- Upright shaft that turns a robot arm's turntable from a worm wheel below the deck.
- Datum: the wheel's mid-plane, z up.
- Wheel: hexagon bore 27 mm, hub from −9 to 9, to sit without play.
- Lower bearing: 25 × 37 × 7, from −16 to −9. The turntable has its own large bearing and steadies the upper end.
- The turntable's underside is at z 30.5, with a 20 mm centring bore 3.5 deep. On a 41 circle it has six M5 threads and two 6 mm dowel holes opposite each other.
- Peak torque 79 N m in both directions; any play shows at the end of a 1.2 m arm.
- Greased, inside a sealed case.
- Yearly need: 40.

Play matters most, so the torque passes through tight fits. The wheel is pressed onto a hexagon of 27.03 mm, and two dowels carry the drive into the turntable. Each takes 79 / 0.041 = 1,930 N, about 46 MPa on 6 × 7 mm. The six M5 screws only clamp.

One dowel hole is round. The other is a radial slot, which forgives an error in spacing yet still takes its share of the torque.

The flange is 52 mm across and 7 mm thick, in one piece with the shaft. The neck under it is 30.5 mm, which leaves 1 mm beside the screw heads. A spigot 3 mm high centres it.

The flange bars the way from above, so the wheel goes on from below over a tapered lead. A single journal of 25.01 mm is enough, as the turntable holds the top. The shaft is turned from 42CrMo4, with the hexagon milled.

The part in FreeCAD (millimetres):

```python
"""Turret shaft."""

import math
import FreeCAD as App
import Part
from FreeCAD import Vector

DECK_Z = 165
DECK_T = 8
WHEEL_HEX, HEX_TIGHT, HEX_CORNERS, HEX_LEAD = 27, 0.03, 30.5, 2
JOINT_BEARING = (25, 47, 12)
STUB_BEARING = (25, 37, 7)
HUB_HALF = 9
SQUARE = 20
TURNTABLE_Z = 186
TURNTABLE_H = 15
TURRET_GEAR_Z = DECK_Z - DECK_T - 16.5
TURRET_FLANGE, TURRET_SPIGOT, TURRET_PCD, FLANGE_PIN_SEAT = (52, 7), (20, 3), 41, 5.98
TURRET_FLANGE_Z = TURNTABLE_Z - TURNTABLE_H - TURRET_GEAR_Z
CLEAR = {2: 2.4, 2.5: 2.9, 3: 3.4, 4: 4.5, 5: 5.5, 6: 6.6, 8: 9}
TIGHT = {10: 0.01, 12: 0.01, 22: 0.02, 25: 0.01, 35: 0.01, 40: 0.01, 47: 0.02}
DOWEL_FLOAT = 1  # each way along its slot, for the second dowel of a pair


def polygon(points):
    return Part.Face(Part.makePolygon(points + points[:1]))


def hexagon(across_flats, z):
    r = across_flats / 2 / math.cos(math.radians(30))
    return polygon([Vector(*polar(r, 60 * k), z) for k in range(6)])


def pressed_on(bearing):
    """The journal for a pressed inner ring."""
    return bearing[0] + TIGHT[bearing[0]]


def circle_of(count, pcd, start=0):
    return [polar(pcd / 2, start + 360 * k / count) for k in range(count)]


def polar(r, degrees):
    return r * math.cos(math.radians(degrees)), r * math.sin(math.radians(degrees))


def turned(*profile, angle=360):
    """A solid of revolution about z from the corners (diameter, z) of its section."""
    section = polygon([Vector(d / 2, 0, z) for d, z in profile])
    return section.revolve(Vector(0, 0, 0), Vector(0, 0, 1), angle)


def drill(points, d, z0, z1):
    return [Part.makeCylinder(d / 2, abs(z1 - z0), Vector(*p, min(z0, z1))) for p in points]


def fitting(d, z0, z1, lead):
    """The section of a fitting bore with a lead-in at z0."""
    return [(d + 2 * lead, z0), (d, z0 + math.copysign(lead, z1 - z0)), (d, z1)]


def seat(points, d, z0, z1, lead=0.5):
    """A fitting bore with a lead-in at z0."""
    tool = turned((0, z0), *fitting(d, z0, z1, lead), (0, z1))
    return [tool.translated(Vector(*p, 0)) for p in points]


def dowel_slot(at, d, z0, z1, lead):
    """For the second of two dowels on the x axis: it points at the first, so it clocks the piece whatever their distance. The lead-in lies at z0."""
    profile = fitting(d, z0, z1, lead)
    half = turned((0, z0), *profile, (0, z1), angle=180)
    origin, axis = Vector(0, 0, 0), Vector(0, 0, 1)
    left = half.rotated(origin, axis, 90).translated(Vector(-DOWEL_FLOAT, 0, 0))
    right = half.rotated(origin, axis, -90).translated(Vector(DOWEL_FLOAT, 0, 0))
    section = [Vector(-DOWEL_FLOAT, w / 2, z) for w, z in profile]
    section += [Vector(-DOWEL_FLOAT, -w / 2, z) for w, z in reversed(profile)]
    middle = polygon(section).extrude(Vector(2 * DOWEL_FLOAT, 0, 0))
    return middle.multiFuse([left, right]).removeSplitter().translated(Vector(*at, 0))


def wheel_seat():
    """A shaft's section where the wheel is pressed on from -z, before its hexagon is milled."""
    return [(pressed_on(JOINT_BEARING), -HUB_HALF), (HEX_CORNERS - 2 * HEX_LEAD, -HUB_HALF), (HEX_CORNERS, HEX_LEAD - HUB_HALF)]


def wheel_hexagon():
    waste = Part.makeCylinder(SQUARE, 2 * HUB_HALF, Vector(0, 0, -HUB_HALF))
    return waste.cut(hexagon(WHEEL_HEX + HEX_TIGHT, -HUB_HALF).extrude(Vector(0, 0, 2 * HUB_HALF)))


def stub_end():
    d, end = pressed_on(STUB_BEARING), 0.5 - HUB_HALF - STUB_BEARING[2]
    return [(0, end), (d - 1, end), (d, end + 0.5)]


def turret_pins():
    return circle_of(2, TURRET_PCD)


def turret_screws():
    return [at for k, at in enumerate(circle_of(8, TURRET_PCD)) if k % 4]


(d, thick), (spigot, high), face = TURRET_FLANGE, TURRET_SPIGOT, TURRET_FLANGE_Z
shaft = turned(*stub_end(), *wheel_seat(), (HEX_CORNERS, face - thick), (d, face - thick), (d, face), (spigot - 0.03, face),
               (spigot - 0.03, face + high - 0.5), (spigot - 1, face + high), (0, face + high))
shaft = shaft.cut(wheel_hexagon())
for tool in drill(turret_screws(), CLEAR[5], face, face - thick):
    shaft = shaft.cut(tool)
for tool in seat(turret_pins()[:1], FLANGE_PIN_SEAT, face, face - thick, lead=0.4):
    shaft = shaft.cut(tool)
shaft = shaft.cut(dowel_slot(turret_pins()[1], 6, face, face - thick, lead=0.4))  # radial, so its dowel still shares the torque

result = shaft.removeSplitter()
Part.show(result)
```
